Job: the small half of a compound gear in a slim servo. It carries a separate wheel and drives the next one at 3.5 to 1. Heights start at the top of the gear below, on which it rests.

- It runs on a fixed, ground pin of 1.17 mm.
- Its own wheel, of steel, has a 2.0 bore and lies from 0.1 to 0.9. The two must turn as one.
- The driven wheel has 28 teeth of module 0.3, 25 degrees, lies from 1.1 to 3.2, and its axis is 5.25 mm away. Its teeth will be matched to yours.
- A bronze bush takes the end thrust at 3.4; leave 0.1 of play.

At stall the teeth carry about 130 N and the wheel's joint 0.16 N m. Normal speed is up to 820 rpm, in grease. Quantity: 3,000 a year.

3.5 to 1 on 28 teeth means 8 teeth. At 25 degrees, fewer than about 11 are undercut, and a standard root of 1.65 would leave a rim of only 0.22 over the bore. A profile shift of 0.65 cures both: the root grows to 2.04 and the rim to 0.42 over a 1.2 bore. The tips are turned down to 3.26 to keep a land.

The steel is 16MnCr5, turned and hobbed. The wheel is welded on and the bore reamed before the two are case-hardened as one for the 130 N: a seam laid in a carburised case would be likely to crack. The bore has 0.03 of play on the pin, for what hardening moves.

Below the teeth is a round spigot of 1.995, 0.9 long, on which the wheel is laser-welded. It is smaller than the tooth root, so the hob runs out over it without touching. The wheel is 0.8 wide, so the spigot's end stands out by 0.1 as a smooth thrust face. The teeth run from 0.9 to 3.3 and cover the driven wheel's whole width.

The part in CadQuery (millimetres):

```python
"""Pinion 3."""

import math
import cadquery as cq

LAST_CENTRES, CENTRES, FIRST_CENTRES = 5.75, 5.25, 4.3
MODULE = 0.3
PRESSURE_ANGLE, ROOT_ROUND = 25, 0.05
PINION_BACKLASH, WHEEL_BACKLASH = 0.006, 0.034  # off each gear's teeth: room for the run-out of hardened, unground gears


class Teeth:
    def __init__(self, count, shift, tip_d, backlash=PINION_BACKLASH):
        self.count = count
        self.shift = shift
        self.tip_d = tip_d
        self.backlash = backlash

    @property
    def root_d(self):
        return MODULE * (self.count - 2.5 + 2 * self.shift)


class Gear:
    def __init__(self, teeth, bore, z, width):
        self.teeth = teeth
        self.bore = bore
        self.z = z
        self.width = width


def involute(angle):
    return math.tan(angle) - angle


def mate(pinion, count, centres, tip_d):
    """The wheel's teeth, with the shift that meshes them with the pinion at that distance."""
    alpha, both = math.radians(PRESSURE_ANGLE), pinion.count + count
    working = math.acos(MODULE * both / 2 * math.cos(alpha) / centres)
    return Teeth(count, (involute(working) - involute(alpha)) * both / 2 / math.tan(alpha) - pinion.shift, tip_d, WHEEL_BACKLASH)


SEVEN, EIGHT, NINE, TEN = Teeth(7, 0.55, 2.92), Teeth(8, 0.65, 3.26), Teeth(9, 0.65, 3.57), Teeth(10, 0.65, 3.89)
LOW_DECK_Z = 19.3
SHIM_T = 0.1
STAND_OUT = 0.1
WHEEL_GAP = 0.2
FACES = (0.5, 0.5, 0.8, 2.1, 3.8)  # widths of the four wheels and the output gear, which lie one above the other
LEVELS = [round(LOW_DECK_Z + SHIM_T + STAND_OUT + sum(FACES[:k]) + k * WHEEL_GAP, 2) for k in range(len(FACES))]
PIN_A_BORE = 1.2
PIN_B_BORE = 1.5
OUTPUT_GEAR = Gear(mate(TEN, 28, LAST_CENTRES, 8.71), 0, LEVELS[4], FACES[4])
OUTPUT_GEAR_TOP_Z = OUTPUT_GEAR.z + OUTPUT_GEAR.width
WHEELS = {
    1: Gear(mate(SEVEN, 22, FIRST_CENTRES, 6.77), 2, LEVELS[0], FACES[0]),
    2: Gear(mate(EIGHT, 28, CENTRES, 8.32), 2.3, LEVELS[1], FACES[1]),
    3: Gear(mate(NINE, 27, CENTRES, 8.02), 2, LEVELS[2], FACES[2]),
    4: Gear(mate(EIGHT, 28, CENTRES, 8.32), 2.6, LEVELS[3], FACES[3]),
}
PINIONS = {
    1: Gear(EIGHT, PIN_A_BORE, LEVELS[0] - STAND_OUT, LEVELS[2] - LEVELS[0]),
    2: Gear(NINE, PIN_B_BORE, LEVELS[1] - STAND_OUT, LEVELS[3] - LEVELS[1]),
    3: Gear(EIGHT, PIN_A_BORE, LEVELS[2] - STAND_OUT, LEVELS[4] - LEVELS[2]),
    4: Gear(TEN, PIN_B_BORE, LEVELS[3] - STAND_OUT, OUTPUT_GEAR_TOP_Z + STAND_OUT - LEVELS[3]),
}
SPIGOT_PLAY, GEAR_LEAD_IN = 0.005, 0.1


def level(z):
    return cq.Workplane("XY", origin=(0, 0, z))


def polar(r, angle):
    return r * math.cos(angle), r * math.sin(angle)


def tooth_outline(plane, teeth, tip_d=None):
    """Involute teeth with rounded roots about the origin, the first on +X."""
    alpha = math.radians(PRESSURE_ANGLE)
    pitch_r = MODULE * teeth.count / 2
    base_r, root_r, tip_r = pitch_r * math.cos(alpha), teeth.root_d / 2, (tip_d or teeth.tip_d) / 2
    thickness = MODULE * (math.pi / 2 + 2 * teeth.shift * math.tan(alpha)) - teeth.backlash

    def point(r, side, turn):
        half = thickness / (2 * pitch_r) + involute(alpha) - involute(math.acos(min(base_r / r, 1)))
        return polar(r, turn + side * half)

    foot_r, step = root_r + ROOT_ROUND, 2 * math.pi / teeth.count
    start_r = max(base_r, foot_r)
    radii = [start_r + (tip_r - start_r) * f for f in (0, 0.15, 0.4, 0.7, 1)]
    outline = plane.moveTo(*point(foot_r, -1, 0))
    for k in range(teeth.count):
        turn = k * step
        if start_r > foot_r:
            outline = outline.lineTo(*point(start_r, -1, turn))
        outline = (
            outline.spline([point(r, -1, turn) for r in radii[1:]], includeCurrent=True)
            .threePointArc(polar(tip_r, turn), point(tip_r, 1, turn))
            .spline([point(r, 1, turn) for r in radii[-2::-1]], includeCurrent=True)
        )
        if start_r > foot_r:
            outline = outline.lineTo(*point(foot_r, 1, turn))
        outline = outline.threePointArc(polar(root_r, turn + step / 2), point(foot_r, -1, turn + step))
    return outline.close()


def spigot_d(n):
    return WHEELS[n].bore - SPIGOT_PLAY


def gear_blank(gear, foot=None):
    """Half section of a turned blank, as (radius, z) corners; its lower end is square, or the corners of foot."""
    inner, outer, top, c = gear.bore / 2, gear.teeth.tip_d / 2, gear.width, GEAR_LEAD_IN
    return [*(foot or [(inner, 0), (outer, 0)]), (outer, top - c), (outer - c, top), (inner + c, top), (inner, top - c)]


def chamfered_foot(bore_d, outside_d):
    inner, outer, c = bore_d / 2, outside_d / 2, GEAR_LEAD_IN
    return [(inner, c), (inner + c, 0), (outer - c, 0), (outer, c)]


def pinion_blank(n):
    gear, spigot_l = PINIONS[n], WHEELS[n].width + STAND_OUT
    return gear_blank(gear, [*chamfered_foot(gear.bore, spigot_d(n)), (spigot_d(n) / 2, spigot_l), (gear.teeth.tip_d / 2, spigot_l)])


blank = pinion_blank(3)
teeth = PINIONS[3].teeth

toothed = tooth_outline(level(-1), teeth, teeth.tip_d + 0.01).extrude(max(z for _, z in blank) + 2)
gear = (
    cq.Workplane("XZ")
    .polyline(blank)
    .close()
    .revolve(360, (0, 0, 0), (0, 1, 0))
    .intersect(toothed)
)

result = gear
```
